Each motor pod of our spraying drone shows a lamp at its outer end, so that the pilot can tell which way the craft points. Design the window. We need 12,000 a year: two thirds clear, one third red, otherwise alike.

Measure x outward from the rotor axis. The lamp sits on a circuit board whose edge is at x = 31.5. The window sits in an opening between two castings that ends at x = 42. The opening is 12.1 mm high, 26.8 mm wide at mid-height and 26.2 mm at its top and bottom.

A rubber frame with a bore of 25.8 x 11.8 mm is stretched round the window at x = 37.4 to 39.4 and is squeezed by the castings. Sealant holds the window to the upper casting.

The light should be seen from the side as well as head-on. Grit, spray, sun and the odd knock in a pickup are to be expected.

Knocks rule out brittle clear plastics, so this is polycarbonate, moulded in two colours from one tool. It must be a UV-stabilised grade, since plain polycarbonate yellows and turns brittle in the sun. The solvents in some crop sprays can still craze it, so it should be rinsed after each day's spraying.

The outside is 26 x 12 mm. That fills the opening with about 0.1 mm to spare at its narrowest and stretches the rubber frame by about 0.15 mm, so the frame grips before the castings close on it.

It is a small box, 9.5 mm long, open toward the lamp. The walls are 1.5 mm all round, which keeps the moulding even and free of sink marks, and light can enter the hollow and leave through the sides. From x = 36 it reaches to 45.5, so 3.5 mm stand out of the casting and can be seen from beside the arm. With a polished hollow they would hardly glow when seen square from the side: clear, flat walls don't turn the light, and from the middle of the board's edge it would leave at most about 50 degrees off x. So the mould's core has a fine matt finish, about Ra 1 µm, and the walls of the hollow scatter some of the light out sideways. That glow is fainter than the light head-on. The hollow's 1 degree of draft is enough to release it.

Four shallow flutes, 0.4 mm deep, cross the front face. Their slopes take up only 7% of its width, so they do little to spread the beam. The outer edges are rounded by 0.8 mm against chipping. The sides have 0.6 degrees of draft, little enough for the seal to sit on.

CAD program (build123d, mm):

```python
"""Pod lens. z = 0 is its open inner end, 36 mm from the rotor axis; z runs outward, x across the width and y up."""

import math
from build123d import *

DRAFT = 1
RIB_DRAFT = 0.6
LENS_HALF, LENS_HIGH, LENS_FROM, LENS_TO = 13, 6, 36, 45.5


def tan(angle):
    return math.tan(math.radians(angle))


def rect(x0, x1, y0, y1):
    return [(x0, y0), (x1, y0), (x1, y1), (x0, y1)]


def square(width, height=None):
    return rect(-width / 2, width / 2, -(height or width) / 2, (height or width) / 2)


def inset(points, by):
    """A polygon with every side moved inward."""
    corners = [Vector(*p) for p in points]
    sides = [(b - a).normalized() for a, b in zip(corners, corners[1:] + corners[:1])]
    sense = math.copysign(1, sum(a.cross(b).Z for a, b in zip(corners, corners[1:] + corners[:1])))
    normals = [Vector(-s.Y, s.X) * sense for s in sides]
    moved = [c + (normals[k - 1] + normals[k]) * (by / (1 + normals[k - 1].dot(normals[k]))) for k, c in enumerate(corners)]
    return [(p.X, p.Y) for p in moved]


def sketch(points, z=0, radius=0, plane=Plane.XY):
    """A polygon with rounded corners, z above a plane."""
    face = Face(Wire.make_polygon([(x, y, z) for x, y in points]))
    return plane * (face.fillet_2d(radius, face.vertices()) if radius else face)


def skin(sections):
    """A ruled loft whose flat sides are true planes."""
    sides = Solid.make_loft([s.outer_wire() for s in sections], True).faces()
    flat = lambda side: Face(Wire.make_polygon([side.position_at(u, v) for u, v in rect(0, 1, 0, 1)]))
    return Solid(Shell([flat(s) if s.geom_type == GeomType.BSPLINE and s.is_planar else s for s in sides]))


def prism(points, z0, z1, draft=0, radius=0, plane=Plane.XY):
    """An extrusion that narrows by its draft from z0 to z1."""
    if not draft:
        return Solid.extrude(sketch(points, z0, radius, plane), plane.z_dir * (z1 - z0))
    lean = abs(z1 - z0) * tan(draft)
    return skin([sketch(points, z0, radius, plane), sketch(inset(points, lean), z1, radius and radius - lean, plane)])


def pad(*sizes, **more):
    add(prism(*sizes, **more))


def pocket(*sizes, **more):
    add(prism(*sizes, **more), mode=Mode.SUBTRACT)


length = LENS_TO - LENS_FROM
with BuildPart() as lens:
    pad(square(2 * LENS_HALF, 2 * LENS_HIGH), 0, length, RIB_DRAFT, 1)
    fillet(faces().sort_by(Axis.Z)[-1].edges(), 0.8)
    pocket(square(2 * LENS_HALF - 3, 2 * LENS_HIGH - 3), 0, length - 1.5, DRAFT, 1)  # matt, about Ra 1 µm, to scatter light sideways
    add([prism(rect(x - 0.6, x + 0.6, -LENS_HIGH - 1, LENS_HIGH + 1), length, length - 0.4, 30) for x in (-7.5, -2.5, 2.5, 7.5)], mode=Mode.SUBTRACT)  # flutes

result = lens.part
```
